In a servo motor, this piece holds the outer ring of the front ball bearing against its shoulder and keeps dust and splashes out around it; 5,000 are needed a year. Depths count from the motor's flange face: the housing has a recess 116 mm across with its floor at 9 mm, then a 72 mm bore in which the bearing's ring, 72 mm outside and 62 mm inside, begins at 13 mm, and four M5 screws on an 84 mm circle pull with 2.5 kN each into a part behind the housing. A sleeve 42 mm across turns in the middle, a press tube 46 mm across must pass to the bearing, nothing may stand out past the flange face, and the shaft pushes forward with up to 475 N: 150 N from the spring at the rear bearing and 325 N from the closed brake.

The clamp force must reach the bearing ring whatever its width tolerance. So the 5.8 mm flange stops 0.2 mm short of the recess floor, and only the nose bears. The nose is 71.95 mm across, to enter the 72 mm bore.

It is die-cast in A380, and back, spigot and bore are turned in one chucking. The 62 mm bore lets the press tube through and has a lead-in.

Water could creep in past the flange's rim, past the nose or down the screw holes. Against the first two, one O-ring groove lies outside the screws, in the flange, and one inside them, in the nose. Neither ring stops water that enters at a screw's head, so the screws must have a sealing coat under their heads. The nose groove leaves about 450 mm² of land, so 10 kN presses with 22 MPa, which the alloy carries.

The screw heads sink into 10.8 mm countersinks, and the front face lies 3 mm behind the flange face.

The part in CadQuery (millimetres):

```python
"""Bearing retainer."""

import cadquery as cq

STOCK = 0.5
RECESS_AT = 9
RETAINER_D, RETAINER_BORE, RETAINER_AT, RETAINER_CIRCLE, RETAINER_SINK = 98, 62, 3, 84, 10.8
RETAINER_BAND = 69
RETAINER_GAP = 0.2
RETAINER_T = RECESS_AT - RETAINER_AT - RETAINER_GAP
RETAINER_CORD, RETAINER_GROOVE = 1.5, 2.1  # O-rings outside and inside the screws
FLANGE_SEAL, NOSE_SEAL = (92, 1.05), (65, 1.15)  # bore of the O-ring and depth of its groove
FRONT_BEARING, FRONT_BEARING_AT = (35, 72, 17), 13  # 6207


def seal_groove(bore, depth, z):
    """A groove for one of the retainer's O-rings, in a face at z."""
    return (
        cq.Workplane("XY", origin=(0, 0, z - depth))
        .circle((bore + RETAINER_CORD + RETAINER_GROOVE) / 2)
        .circle((bore + RETAINER_CORD - RETAINER_GROOVE) / 2)
        .extrude(depth)
    )


back, nose, spigot = RETAINER_T, FRONT_BEARING_AT - RETAINER_AT, FRONT_BEARING[1] - 0.05

# The cast rim has draft up to the stock that is turned off the back
rim = RETAINER_D - 0.4 * STOCK / (back + STOCK - 0.7)

# Half section of (diameter, z) points; z = 0 is the cast front face
section = [
    (RETAINER_BAND, 0),
    (RETAINER_D - 1.8, 0),
    (RETAINER_D - 0.4, 0.7),
    (rim, back),
    (spigot, back),
    (spigot, nose - 0.5),
    (spigot - 1, nose),
    (RETAINER_BORE, nose),
    # Turned band and lead-in round the bore
    (RETAINER_BORE, 1.5),
    (RETAINER_BORE + 2.4, 0.3),
    (RETAINER_BAND, 0.3),
]
retainer = (
    cq.Workplane("XZ")
    .polyline([(d / 2, z) for d, z in section])
    .close()
    .revolve(360, (0, 0, 0), (0, 1, 0))
)

# Screws, countersunk from the front
front = cq.Workplane(cq.Plane(origin=(0, 0, 0), xDir=(1, 0, 0), normal=(0, 0, -1)))
retainer = (
    retainer.copyWorkplane(front)
    .polarArray(RETAINER_CIRCLE / 2, 0, 360, 4)
    .cskHole(5.5, RETAINER_SINK, 90)
)

for seal, face in ((FLANGE_SEAL, back), (NOSE_SEAL, nose)):
    retainer = retainer.cut(seal_groove(*seal, face))

result = retainer
```
